This part holds the lift of a small robot's gripper on a 1.52 mm deck; measured rearward (x), toward the servo's body (y) and up (z) from the deck's top under the servo axis, in the plane of the servo's ears, the servo's output is at z 18, its 22.8 x 12.2 mm case spans x -16.7 to 6.1, its M2 ear screws sit at x -19.2 and 8.6, and a pivot post with a 4.52 mm spigot 1.8 mm long goes in at x 8, z 34. The deck offers 3.4 mm holes at x -8 and 0, y 12, and slots of 2.8 x 2.1 mm at x -20 and 12, y -0.95. The servo stalls at 0.18 N m, the post is pulled forward with 5 N, and the gripper's rear edge, at x -29.7, z 14 to 16 when level, crosses the plane on a 32 mm arc from -15 to +60 degrees; 1,000 a year are needed.

Servo and post must keep their spacing, so both sit in one flat upright. It is laser-cut from 1.9 mm 5052, and a foot is folded toward the servo's side for the two deck screws.

A fold alone wouldn't set the bracket square. Two tabs therefore stay flat in the upright's plane and drop into the deck's slots with 0.2 mm of play, 32 mm apart. Round reliefs part them from the fold.

The servo's window is 23.3 x 12.7 mm, with a tapped M2 hole at each end. The post's seat is reamed to 4.5 mm for a light press fit and chamfered on the side where the post enters.

The front edge lies at x -23, to leave metal round the front ear screw. From z 26 it slopes back to x -20. If it went straight up, the gripper's rear edge would strike it at about 40 degrees of lift. Three spare 4 mm holes continue the post's row at 8 mm pitch.

The model, in build123d:

```python
"""Lift bracket. Stands on z = 0, with the lift axis over the origin and the servo's face on y = 0."""

import math
from build123d import *

SHEET = 1.9  # all plates and brackets
BEND_R = SHEET  # inside; the least that 5052 bears
OUTER_R = BEND_R + SHEET
GRID = 8
GRID_HOLE = 3.4  # M3 clearance
STRIP_HOLE = 4
M2 = 2
EYE_R = 4  # round ends of links and brackets
INSIDE_R = 1  # inside corners of cut outlines
DECK_Z = 58
CASTER_X = -96
CASTER_PITCH = 40
SERVO_L = 22.8
SERVO_W = 12.2
SERVO_HOLES = 27.8
SERVO_AXIS = 6.1
SERVO_MID = SERVO_AXIS - SERVO_L / 2
SERVO_FIX = (SERVO_MID - SERVO_HOLES / 2, SERVO_MID + SERVO_HOLES / 2)
SERVO_PLAY = 0.5
SEAT_HOLE = 4.5
LEAD_IN = 0.3
LIFT_X = -88
LIFT_Z = 76
LINK_X, LINK_Z = LIFT_X + GRID, LIFT_Z + 2 * GRID
BRACKET_Y = 8  # the face that the servo lies on
BRACKET_FRONT, BRACKET_HOLES = -108, 4
BRACKET_TOE, BRACKET_KNEE, BRACKET_FOOT_Y = -111, 84, 24
BRACKET_FIX = [(CASTER_X, CASTER_PITCH / 2), (LIFT_X, CASTER_PITCH / 2)]
TABS = (-108, -76)
TAB_W = 2.6
RELIEF = 2
UP = (0, 0, 1)
LEFT = (0, -1, 0)


def facing(origin, way):
    """An upright plane that looks the given way."""
    return Plane(origin=origin, x_dir=Vector(UP).cross(Vector(way)), z_dir=way)


def fold(wall, start, level, way, radius=OUTER_R, sheet=SHEET):
    """Section of the fold between a wall's outer face and the flat face at that level, which looks up (way 1) or down (-1)."""
    with BuildSketch() as section:
        Circle(radius)
        Circle(radius - sheet, mode=Mode.SUBTRACT)
        Rectangle(radius, radius, align=(Align.MIN, Align.MIN), mode=Mode.INTERSECT)
    middle = wall.from_local_coords((start, level - way * radius, -radius))
    return Plane(origin=middle, x_dir=wall.z_dir, z_dir=-way * wall.x_dir) * section.sketch


def corners(sketch, *points):
    """The sketch's corners nearest to these points."""
    return [sketch.vertices().sort_by_distance((*point, 0))[0] for point in points]


def rims(part, d):
    """The edges of a part's holes of that diameter."""
    return part.edges().filter_by(GeomType.CIRCLE).filter_by(lambda edge: edge.is_closed and math.isclose(2 * edge.radius, d))


def servo_cutout():
    """Window and tapped ear holes of a micro servo, about its output."""
    with BuildSketch() as cutout:
        with Locations((SERVO_MID, 0)):
            RectangleRounded(SERVO_L + SERVO_PLAY, SERVO_W + SERVO_PLAY, SERVO_PLAY)
        with Locations(*[(x, 0) for x in SERVO_FIX]):
            Circle(M2 / 2)
    return cutout.sketch


toe, front, tabs = BRACKET_TOE - LIFT_X, BRACKET_FRONT - LIFT_X, [x - LIFT_X for x in TABS]
rear, fold_front, fold_rear = tabs[1] + TAB_W / 2, tabs[0] + TAB_W / 2 + RELIEF, tabs[1] - TAB_W / 2 - RELIEF
knee, row = BRACKET_KNEE - DECK_Z, LINK_Z - DECK_Z
wall = facing((0, -SHEET, 0), LEFT)
with BuildPart() as bracket:
    with BuildSketch(wall) as upright:
        Polygon((toe, OUTER_R), (rear, OUTER_R), (rear, row + EYE_R), (front, row + EYE_R), (front, knee + front - toe), (toe, knee), align=None)
        fillet(upright.vertices().group_by(Axis.Y)[-1], EYE_R)
        fillet(corners(upright, (toe, knee), (front, knee + front - toe)), 2 * INSIDE_R)
        with Locations(*[(x, OUTER_R) for x in tabs]):
            Rectangle(TAB_W, OUTER_R + SHEET, align=(Align.CENTER, Align.MAX))
        chamfer(upright.vertices().group_by(Axis.Y)[0], 2 * LEAD_IN)
        with Locations((fold_front - RELIEF / 2, OUTER_R), (fold_rear + RELIEF / 2, OUTER_R)):
            Circle(RELIEF / 2, mode=Mode.SUBTRACT)
        with Locations((0, LIFT_Z - DECK_Z)):
            add(servo_cutout(), mode=Mode.SUBTRACT)
        with Locations((LINK_X - LIFT_X, row)):
            Circle(SEAT_HOLE / 2, mode=Mode.SUBTRACT)
            with Locations(*[(-GRID * k, 0) for k in range(1, BRACKET_HOLES)]):
                Circle(STRIP_HOLE / 2, mode=Mode.SUBTRACT)
    extrude(amount=-SHEET)
    chamfer(rims(bracket, SEAT_HOLE).sort_by(Axis.Y)[0], LEAD_IN)
    extrude(fold(wall, fold_front, 0, -1), amount=fold_rear - fold_front, dir=wall.x_dir)
    with BuildSketch() as foot:
        with Locations((fold_front, BEND_R)):
            Rectangle(fold_rear - fold_front, BRACKET_FOOT_Y - BRACKET_Y - BEND_R, align=(Align.MIN, Align.MIN))
        fillet(foot.vertices().group_by(Axis.Y)[-1], EYE_R)
        with Locations(*[(x - LIFT_X, y - BRACKET_Y) for x, y in BRACKET_FIX]):
            Circle(GRID_HOLE / 2, mode=Mode.SUBTRACT)
    extrude(amount=SHEET)

result = bracket.part
```
